Body of a fanless servo motor: it holds the stator, joins two end shields and sheds about 190 W. 1,500 a year. Datum: front end.

- Length between the shields: 302 mm.
- Stator: steel, 124.9 × 210 mm, front at 40.5, bonded in at 150 °C on a mandrel that centres it from both ends of the bore; a 2.5 mm snap ring for a 125 bore stops it. An M6 set screw at 240.5, underneath, clocks it.
- Shield spigots: 124.96 × 7 mm at both ends, with O-rings.
- Tie bolts: four M6, 61 mm to each side, 39.7 mm up and down.
- Outside: within 140 mm square. Four M10 screws, heads 16 mm, on a 165 mm circle at 45° are reached from behind.
- On top: connector screws M4 at 260 and 292, 17 mm each side; lead hole 14 mm at 281; earth screw M4 at 266; 2 mm plate pins at 14.5 and 85.5, 6 mm aside.
- Torque 85 N m; coolant outside.

One cross-section serves the whole 302 mm, so this is a length of 6063 extrusion. A casting would need draft along the bore and the outside.

A single pass sizes the bore to 125 mm for the stator and both spigots, so both shields share one axis. At 150 °C the stator is about 0.3 mm loose in the bore, and the mandrel holds it on that axis until the bond sets. The ends are turned true to the bore, with a lead-in for the O-rings. A groove of 127.3 mm takes the snap ring.

The corners are cut back to 47 mm from the middle planes with a 12 mm radius. That leaves about 3 mm round the M10 heads. Each face has three ribs on either side of a flat about 57 mm wide; the 4 mm deep grooves add about a quarter to the surface. The flat on top seats the connector.

Eight hollows beside the corners leave walls of about 3.5 to 4 mm, where the section would be thick. Four of them merge with the 6.6 mm tie-bolt holes, where the wall thins to about 2.3 mm. The connector's M4 holes are blind, so no coolant passes along their threads.

CAD program (CadQuery, mm):

```python
"""Housing; z = 0 is its front end, and y points up. Names that end in _X count from the front shield's mounting face, FLANGE_T further forward."""

import math
import cadquery as cq

FRAME = 140
FLANGE_T = 16
HOUSING_L = 302
FACE_HALF, FLUTE_R = 47, 12  # half the width of each ribbed face; floor of the corner flutes
RIB_PITCH, RIB_W, RIB_H, RIBS, RIB_EDGE = 6.2, 2.2, 4, 3, 0.6
VOID_WALL, VOID_LEGS, VOID_R = 3.5, (19, 11), 1.5  # hollows that keep the extrusion's walls even
TIE_Y, TIE_Z = 61, FACE_HALF - RIB_W / 2 - RIB_PITCH  # the tie bolts lie under the middle side ribs
TIE_HOLES = [(a * TIE_Y, b * TIE_Z) for a, b in ((1, 1), (-1, 1), (-1, -1), (1, -1))]
TIE_D = 6
PLATE_X = 66
PLATE_Y = 6
PLATE_PINS = 71
EDGE = 0.5  # chamfer of the four faces at the front end
LEAD_IN = (0.5, 1.4)
MAIN_SPIGOT = 125
PITCH = {2.5: 0.45, 3: 0.5, 4: 0.7, 5: 0.8, 6: 1, 8: 1.25, 12: 1.5}
CLEAR = {2.5: 2.9, 3: 3.4, 4: 4.5, 6: 6.6, 8: 9}
STACK_X, STACK_L = 56.5, 210  # the end turns keep 3 mm from all earthed metal
STATOR_D = MAIN_SPIGOT
LOCK_D = 6
LOCK_X = STACK_X + STACK_L - 10
STOP_RING = (127.3, 2.5, 2.65)
BASE_X = 291
FOOT_SCREWS = [(17, 17), (-15, 17), (-15, -17), (17, -17)]  # the front pair stands 2 further back, where a short key passes the socket's barrel
LEAD_HOLE, LEAD_X, EARTH_X = 14, BASE_X + 6, BASE_X - 9  # in the housing, under the base


def blend(before, corner, after):
    """Start, middle and end of the arc that rounds a corner (u, v, radius)."""
    tip, radius = cq.Vector(*corner[:2]), corner[2]
    a = (cq.Vector(*before[:2]) - tip).normalized()
    b = (cq.Vector(*after[:2]) - tip).normalized()
    half = math.acos(a.dot(b)) / 2
    return (
        tip + a * (radius / math.tan(half)),
        tip + (a + b).normalized() * (radius / math.sin(half) - radius),
        tip + b * (radius / math.tan(half)),
    )


def outline(corners):
    """A closed wire through the corners; the third number rounds each corner."""
    turns = [blend(corners[k - 1], c, corners[(k + 1) % len(corners)]) for k, c in enumerate(corners)]
    start = turns[0][2]
    wire = cq.Workplane("XY").moveTo(start.x, start.y)
    for first, middle, last in turns[1:] + turns[:1]:
        wire = wire.lineTo(first.x, first.y).threePointArc((middle.x, middle.y), (last.x, last.y))
    return wire.close()


def turned(corners):
    """A round piece about the z axis, from the (radius, z) corners of half its section."""
    return cq.Workplane("XZ").polyline(corners).close().revolve(360, (0, 0, 0), (0, 1, 0))


def register(d, z, way):
    """The mouth at z of the bore that takes a spigot, with a 20 degree lead-in for the O-ring."""
    mouth = d / 2 + LEAD_IN[0]
    return turned([(0, z - way), (mouth, z - way), (mouth, z), (d / 2, z + way * LEAD_IN[1]), (0, z + way * LEAD_IN[1])])


def tap(d, thread, drilled):
    """A blind tapped hole that goes down from z = 0."""
    core = (d - PITCH[d]) / 2
    return turned([(0, 0), (d / 2, 0), (d / 2, -thread), (core, -thread), (core, -drilled), (0, -drilled - core * math.tan(math.radians(20)))])


def four_sides(side):
    """The corners of one side, going anticlockwise, repeated round the square."""
    corners = []
    for _ in range(4):
        corners += side
        side = [(-y, x, r) for x, y, r in side]
    return corners


def housing_corners():
    """The extruded outline: a flat with three ribs on either side of it, then a flute, four times round."""
    out, half = FRAME / 2, [(FRAME / 2, FACE_HALF, RIB_EDGE)]
    for k in range(RIBS):
        a, b, floor = FACE_HALF - RIB_W - k * RIB_PITCH, FACE_HALF - (k + 1) * RIB_PITCH, (RIB_PITCH - RIB_W) / 2 - 0.2
        half += [(out, a, RIB_EDGE), (out - RIB_H, a, floor), (out - RIB_H, b, floor), (out, b, RIB_EDGE)]
    return four_sides([*[(x, -y, r) for x, y, r in half], *half[::-1], (FACE_HALF, FACE_HALF, FLUTE_R)])


FOOT_HOLES, FOOT_TAP = [(BASE_X + x, y) for x, y in FOOT_SCREWS], (4, 6.3, 7.4)  # blind, so that no thread passes the gasket by
STOP_X = STACK_X - STOP_RING[1]
PIN_HOLES, PIN_DEPTH = [(PLATE_X + way * PLATE_PINS / 2, PLATE_Y) for way in (-1, 1)], 4.6


def housing_extrusion(bore):
    out, side = FRAME / 2 - RIB_H - VOID_WALL, FACE_HALF - VOID_WALL
    void = [(out, side - VOID_LEGS[0], VOID_R), (out, side, VOID_R), (out - VOID_LEGS[1], side, VOID_R)]
    body = outline(housing_corners()).moveTo(0, 0).circle(bore / 2).extrude(HOUSING_L)
    for corners in (void, [(x, -y, r) for x, y, r in void]):
        hollow = outline(corners).extrude(HOUSING_L)
        for angle in (0, 90, 180, 270):
            body = body.cut(hollow.rotate((0, 0, 0), (0, 0, 1), angle))
    ties = cq.Workplane("XY").pushPoints(TIE_HOLES).circle(CLEAR[TIE_D] / 2).extrude(HOUSING_L)
    return body.cut(ties)


housing = housing_extrusion(STATOR_D)

# the four faces are chamfered where they meet the flange's chamfer
bevel = (
    cq.Workplane("XZ")
    .polyline([(FRAME / 2 - 2 * EDGE, -EDGE), (FRAME / 2 + EDGE, -EDGE), (FRAME / 2 + EDGE, 2 * EDGE)])
    .close()
    .extrude(FRAME / 2, both=True)
)
for angle in (0, 90, 180, 270):
    housing = housing.cut(bevel.rotate((0, 0, 0), (0, 0, 1), angle))

stop_groove = cq.Workplane("XY", origin=(0, 0, STOP_X - FLANGE_T)).circle(STOP_RING[0] / 2).extrude(STOP_RING[2])
housing = (
    housing.cut(register(MAIN_SPIGOT, 0, 1))
    .cut(register(MAIN_SPIGOT, HOUSING_L, -1))
    .cut(stop_groove)
)

top = cq.Plane(origin=(0, FRAME / 2, -FLANGE_T), xDir=(0, 0, 1), normal=(0, 1, 0))
foot_tap = tap(*FOOT_TAP).val()
housing = (
    housing.copyWorkplane(cq.Workplane(top))
    .pushPoints([(LEAD_X, 0)])
    .hole(LEAD_HOLE, 15)
    .pushPoints(FOOT_HOLES)
    .cutEach(lambda loc: foot_tap.moved(loc), True)
    .pushPoints([(EARTH_X, 0)])
    .hole(4, 15)  # M4
    .pushPoints(PIN_HOLES)
    .hole(2, PIN_DEPTH)
)
housing = (
    housing.copyWorkplane(cq.Workplane("XZ", origin=(0, -FRAME / 2, LOCK_X - FLANGE_T)))
    .pushPoints([(0, 0)])
    .hole(LOCK_D, 15)  # M6
)

result = housing
```
